- A push handle is screwed to the rear wall of a robot's cabinet, which is only 0.8 mm steel. This part lies behind that wall and carries the handle's load to the wall's two stiff corners.
- Datum: the wall's inner face, in the middle of its width, at the height of the cabinet's underside.
- Corners: bends of the wall, 480 mm apart over the outside. The flat between them is 476.4 mm.
- Handle screws: four M5 at y = ±175, z = 825 and 857.
- Room: above z = 810, where the drawer supports end; below z = 885; up to 40 mm inward.
- Load: 250 N downward in the middle of the handle, 82 mm outside the wall.
- Inside a dry cabinet, painted with it. 20 a year.

The handle's 250 N at 82 mm twists the wall with 20.5 N m, half of it at each pair of screws. Each pair sits about 63 mm from a corner, so a stiff member across the full width can hand the twist over there.

The beam is a channel 58 mm high with 14 mm flanges, 476.4 mm long, so its ends meet the corner bends and can be tacked to them. Its back lies flat on the wall and the flanges point inward. At z = 812 to 870 it clears the drawer supports by 2 mm.

It is laser-cut from 2 mm S235 and bent. With 10.3 N m at each end the open section, 79 mm unrolled, sees about 97 MPa of shear, against some 135 MPa at yield. In 0.8 mm sheet, like the wall, the same shape would fail.

Two slots of 130 x 30 mm between the screws save about 0.1 kg. The screw holes are 5.5 mm.

The part in build123d (millimetres):

```python
"""Handle beam. A channel behind the tail wall, whose ends are tacked to the cabinet's corners; it takes the handle's load. Its back lies on x = 0."""

import math
from itertools import pairwise
from build123d import *

CAB_D = 480
WALL = 0.8
LAP = 20  # left between the two slots
HANDLE_SCREW_Y = 175
HANDLE_SCREWS = (825, 857)
HANDLE_BEAM_H, HANDLE_BEAM_FLANGE, HANDLE_BEAM_T, HANDLE_BEAM_WINDOW = 58, 14, 2, (130, 30)
CLEAR = {3: 3.4, 4: 4.5, 5: 5.5, 6: 6.6, 8: 9}


def bend_radius(t):
    return max(t, 1)


def bend_zone(t):
    """How far a right-angled bend reaches in from its outside faces."""
    return bend_radius(t) + t


def folded(corners, t, radii=None):
    """The section of a bent sheet: one face runs through the corners, the metal lies to its left. radii: inside, one a bend."""
    points = [Vector(*p) for p in corners]
    ways = [(b - a).normalized() for a, b in pairwise(points)]
    left = lambda way: Vector(-way.Y, way.X)
    edges = [Edge.make_line(p, p + left(way) * t) for p, way in ((points[0], ways[0]), (points[-1], ways[-1]))]
    for shift in (0, t):
        here = points[0] + left(ways[0]) * shift
        for corner, (a, b), r in zip(points[1:], pairwise(ways), radii or [bend_radius(t)] * len(ways)):
            turn = math.atan2(a.cross(b).Z, a.dot(b))
            run = (r + t * (turn > 0)) * math.tan(abs(turn) / 2)
            start, end = corner - a * run + left(a) * shift, corner + b * run + left(b) * shift
            if (start - here).length > 1e-6:
                edges.append(Edge.make_line(here, start))
            edges.append(Edge.make_tangent_arc(start, a, end))
            here = end
        edges.append(Edge.make_line(here, points[-1] + left(ways[-1]) * shift))
    return Face(Wire.combine(edges)[0])


def pierce(plane, spots, d, depth=3):
    """Round holes at the spots of a plane, through all that lies within depth of it."""
    with Locations(plane), Locations(*spots):
        Hole(d / 2, depth)


half, middle = HANDLE_BEAM_H / 2, sum(HANDLE_SCREWS) / 2
with BuildPart() as beam:
    with BuildSketch(Plane.XZ):
        add(folded([(HANDLE_BEAM_FLANGE, middle + half), (0, middle + half), (0, middle - half), (HANDLE_BEAM_FLANGE, middle - half)], HANDLE_BEAM_T))
    extrude(amount=CAB_D / 2 - bend_zone(WALL), both=True)
    with BuildSketch(Plane.YZ):
        with Locations((0, middle)), GridLocations(HANDLE_BEAM_WINDOW[0] + LAP, 0, 2, 1):
            SlotOverall(*HANDLE_BEAM_WINDOW)
    extrude(amount=HANDLE_BEAM_T, mode=Mode.SUBTRACT)
    pierce(Plane.YZ, [(s * HANDLE_SCREW_Y, z) for s in (-1, 1) for z in HANDLE_SCREWS], CLEAR[5])

result = beam.part
```
